We need the rear cover that protects the encoder of a small motor, 4,000 a year. Take the motor's rear face as datum, with x and y from the shaft axis.

The motor is 28 mm square there, with a centring lip 24.9 mm across and 1 mm high. A round board of 24.4 mm lies 1.5 to 2.5 mm behind the face. Other parts stay within 23.8 mm diameter to 8.5 mm, then 9 mm to 12.5 mm, where the turning shaft ends. On the −y side a board tongue 9.9 mm wide and a socket come out, down to 5.4 mm.

Two M2.5 x 42 screws at (−11.5, 11.5) and (11.5, −11.5) hold the cover. Their tips must reach 29 mm ahead of the face, and their 4.2 mm heads are 1.8 mm high. A cable box seats on the plane y = −14.1, with two M2 screws at x = ±7.75, 10 mm behind the face, reaching 3 mm in. Indoor use, some handling.

This is a thin cup with a window and few accurate faces, so it is die-cast in A380. Only the cable box's pad is milled, and the holes are drilled and tapped.

The cup is 15 mm deep with a 1.5 mm floor, which leaves 1 mm behind the shaft's end. Its bore is 25.2 mm at the mouth and clears the lip by 0.15 mm all round. It narrows at 3° so that the core draws, and the outside has 1°. In the middle of a plain side the wall is 1.4 mm at the mouth and thicker below.

The window is open to the mouth, so the cover slides on over the tongue and socket. It is 10 mm wide at its bottom and 6.5 mm deep.

Two corners are notched 2 mm deep. That sinks the screw heads and puts their seats 13 mm behind the face, as the 42 mm screws need. The M2 holes run right through the side wall, which is about 4.8 mm thick there.

The model, in FreeCAD:

```python
"""Encoder cover. The outside of its floor lies on z = 0, and its mouth meets the motor's rear face at z = 15."""

import math

import FreeCAD as App
import Part
from FreeCAD import Vector

FRAME = 28
COVER_H = 15
OUTER_DRAFT = 1
INNER_DRAFT = 3
CAST_STOCK = 0.4
CAST_R = 0.8
M2 = 2
M25_CLEAR = 2.7
TIE_SQUARE = 23  # NEMA 11
NOTCH_H = 2
LEAD_NOTCH_W, LEAD_NOTCH_Y = 10, 9
COVER_R = 3
COVER_BORE, COVER_FLOOR = 25.2, 1.5
COVER_NOTCH_R = 3.5
WINDOW_Z = 8.5
SEAT_W, SEAT_Y = 20, FRAME / 2 + 0.1  # milled pad under the box
BOX_SCREW_SPAN, BOX_SCREW_Z = 15.5, (5, 19)
BOX_THREAD_L = 6.5  # right through the side wall
TIES = [(sx * TIE_SQUARE / 2, sy * TIE_SQUARE / 2) for sx, sy in ((1, 1), (-1, 1), (-1, -1), (1, -1))]
LONG_TIES = TIES[1::2]


def rectangle(width, length, centre, corner=0):
    """A rectangular wire about the centre, with rounded corners if a radius is given."""
    x, y = width / 2 - corner, length / 2 - corner
    corners = [centre + Vector(sx * x, sy * y, 0) for sx, sy in ((1, -1), (1, 1), (-1, 1), (-1, -1))]
    if not corner:
        return Part.makePolygon(corners + corners[:1])
    arcs = []
    for i, middle in enumerate(corners):
        angles = [math.radians(90 * i - 90 + turn) for turn in (0, 45, 90)]
        arcs.append([middle + Vector(corner * math.cos(a), corner * math.sin(a), 0) for a in angles])
    edges = []
    for i, points in enumerate(arcs):
        edges.append(Part.Arc(*points).toShape())
        edges.append(Part.LineSegment(points[2], arcs[(i + 1) % 4][0]).toShape())
    return Part.Wire(edges)


def drafted(width, length, centre, amount, angle, corner=0):
    """The rectangle extruded along z, narrowing by the draft angle as it goes."""
    inset = abs(amount) * math.tan(math.radians(angle))
    start = rectangle(width, length, centre, corner)
    end = rectangle(
        width - 2 * inset,
        length - 2 * inset,
        centre + Vector(0, 0, amount),
        corner - inset if corner else 0,
    )
    return Part.makeLoft([start, end], True, True)


def lead_notch(z):
    """The way out for a socket, through the wall under the cable box."""
    length = FRAME / 4
    return drafted(LEAD_NOTCH_W, length, Vector(0, -LEAD_NOTCH_Y - length / 2, z), COVER_H, -INNER_DRAFT)


def frame_body():
    """The motor's square, with the cast pad for the cable box."""
    frame = drafted(FRAME, FRAME, Vector(0, 0, COVER_H), -COVER_H, OUTER_DRAFT, COVER_R)
    length = SEAT_Y + CAST_STOCK + 0.1
    seat = drafted(SEAT_W, length, Vector(0, -length / 2, COVER_H), -COVER_H, OUTER_DRAFT)
    return frame.fuse(seat).removeSplitter()


def cavity():
    """The drafted bore, with its floor edge rounded."""
    depth = COVER_H - COVER_FLOOR
    floor_r = COVER_BORE / 2 - depth * math.tan(math.radians(INNER_DRAFT))
    bore = Part.makeCone(floor_r, COVER_BORE / 2, depth, Vector(0, 0, COVER_FLOOR))
    return bore.makeFillet(CAST_R, [e for e in bore.Edges if e.BoundBox.ZMax < COVER_FLOOR + 0.1])


def corner_notch(x, y, radius):
    """Room for the head of a corner screw, open to both sides."""
    outward = 1 + radius / abs(x)
    return drafted(4 * radius, 4 * radius, Vector(x * outward, y * outward, 0), NOTCH_H, INNER_DRAFT, radius)


def encoder_cover_casting():
    cover = frame_body().cut(cavity())
    cover = cover.cut(lead_notch(WINDOW_Z))
    for screw in LONG_TIES:
        cover = cover.cut(corner_notch(*screw, COVER_NOTCH_R))
    return cover


cover = encoder_cover_casting()

# mill the seat
cover = cover.cut(Part.makeBox(2 * FRAME, FRAME, 2 * COVER_H, Vector(-FRAME, -SEAT_Y - FRAME, -COVER_H / 2)))

for x, y in LONG_TIES:
    cover = cover.cut(Part.makeCylinder(M25_CLEAR / 2, COVER_H + 2, Vector(x, y, -1)))

for x in (-BOX_SCREW_SPAN / 2, BOX_SCREW_SPAN / 2):
    start = Vector(x, -SEAT_Y - 1, BOX_SCREW_Z[0])
    cover = cover.cut(Part.makeCylinder(M2 / 2, BOX_THREAD_L + 1, start, Vector(0, 1, 0)))

result = cover
Part.show(result)
```
